A drone's camera cage hangs on two upright tubes of 11.96 mm, and each passes through a clamp that is bolted to a turning hub. The operator sets the cage's height by sliding the tubes, without tools. From the tube's axis, the hub's face is 10.5 mm away. It has a centring recess of 12 mm, 1.7 mm deep, and two M2.5 threads 11.3 mm either side of the middle, in a line square to the tube. One or two leads, up to 1.8 mm thick, leave the hub's hollow centre and must get out along the tube. On the side away from the hub, the camera starts 21 mm from the tube's axis. In a hard landing each clamp holds 27 N along its tube. It is used outdoors. We build 120 a year.

A slit ring with a lever screw sets without tools and doesn't mark the tube. I mill it from 6061 bar, bore it to 12 mm and slit it last, so that the bore stays round while it is cut.

The ring's wall is 2.2 mm and the clamp is 15 mm long, enough to keep the tube square. Two ears with a 1.5 mm slit reach 15 mm from the axis, 6 mm short of the camera. An M3 lever screw crosses them, with a clear hole in one ear and a thread in the other. If it pulls only 300 N, friction of 0.15 on both halves holds 90 N against the 27 N.

On the hub's side, a flange 28 mm wide and 4 mm thick takes the two screws. A spigot of 11.96 mm, 1.5 mm long, centres it. A groove 7 mm wide runs from top to bottom across the spigot, 2.5 mm into the flange, and lets the leads out side by side. It leaves 2 mm of wall to the bore.

The model, in CadQuery:

```python
"""Tube clamp."""

import cadquery as cq

CLEAR = {2: 2.4, 2.5: 2.9, 3: 3.4, 4: 4.5}
CORNER, SMALL_CORNER = 3.5, 1.8  # inside radii of milled pockets
LEAD_IN = 0.3
YOKE_H = 28
TUBE_D = 12
CLAMP_REACH, CLAMP_H, CLAMP_SCREW_R, CLAMP_EAR = 10.5, 15, 11.3, 11
CLAMP_PILOT, CLAMP_PILOT_L = 12, 1.5

CLAMP_FLANGE, CLAMP_EAR_W, CLAMP_SLIT, CLAMP_SPIGOT = 4, 11, 1.5, CLAMP_PILOT - 0.04
CLAMP_SIDE_HOLES = [(s * CLAMP_SCREW_R, 0) for s in (-1, 1)]
CLAMP_EAR_HOLE = (-CLAMP_EAR, 0)


def make_tube_clamp():
    """A slit collar that sets the cage's height. A pilot centres it on its hub, and the groove through that lets the cable out of the hollow shaft."""
    flange = cq.Workplane(origin=(CLAMP_REACH - CLAMP_FLANGE / 2, 0, 0)).box(CLAMP_FLANGE, YOKE_H, CLAMP_H)
    ear = cq.Workplane(origin=(-CLAMP_EAR - 4, 0, 0)).box(
        CLAMP_EAR + 4, CLAMP_EAR_W, CLAMP_H, centered=(False, True, True)
    )
    slit = cq.Workplane(origin=(-CLAMP_EAR - 5, 0, 0)).box(
        CLAMP_EAR + 5, CLAMP_SLIT, CLAMP_H, centered=(False, True, True)
    )
    spigot = cq.Workplane("YZ", origin=(CLAMP_REACH, 0, 0)).circle(CLAMP_SPIGOT / 2).extrude(CLAMP_PILOT_L)
    groove = (
        cq.Workplane(origin=(CLAMP_REACH + 2, 0, 0))
        .slot2D(2 + 2 * CORNER, 2 * CORNER)
        .extrude(CLAMP_H / 2, both=True)
    )
    bore = cq.Workplane().circle(TUBE_D / 2).extrude(CLAMP_H / 2, both=True)

    clamp = (
        cq.Workplane()
        .circle(TUBE_D / 2 + 2.2)
        .extrude(CLAMP_H / 2, both=True)
        .union(flange)
        .union(ear)
        .edges("|Z")
        .edges(cq.selectors.BoxSelector((-7, -7, -1), (7, 7, 1)))
        .fillet(SMALL_CORNER)
        .cut(bore)
    )
    clamp = (
        clamp.faces("|Z")
        .edges("%CIRCLE")
        .edges(cq.selectors.RadiusNthSelector(1))
        .chamfer(LEAD_IN)
        .cut(slit)
        .union(spigot)
        .cut(groove)
    )
    return (
        clamp.copyWorkplane(cq.Workplane("YZ", origin=(CLAMP_REACH, 0, 0)))
        .pushPoints(CLAMP_SIDE_HOLES)
        .hole(CLEAR[2.5], CLAMP_FLANGE)
        .copyWorkplane(cq.Workplane("XZ", origin=(0, -CLAMP_EAR_W / 2, 0)))
        .pushPoints([CLAMP_EAR_HOLE])
        .cboreHole(3, CLEAR[3], CLAMP_EAR_W / 2, CLAMP_EAR_W)
    )


result = make_tube_clamp()
```
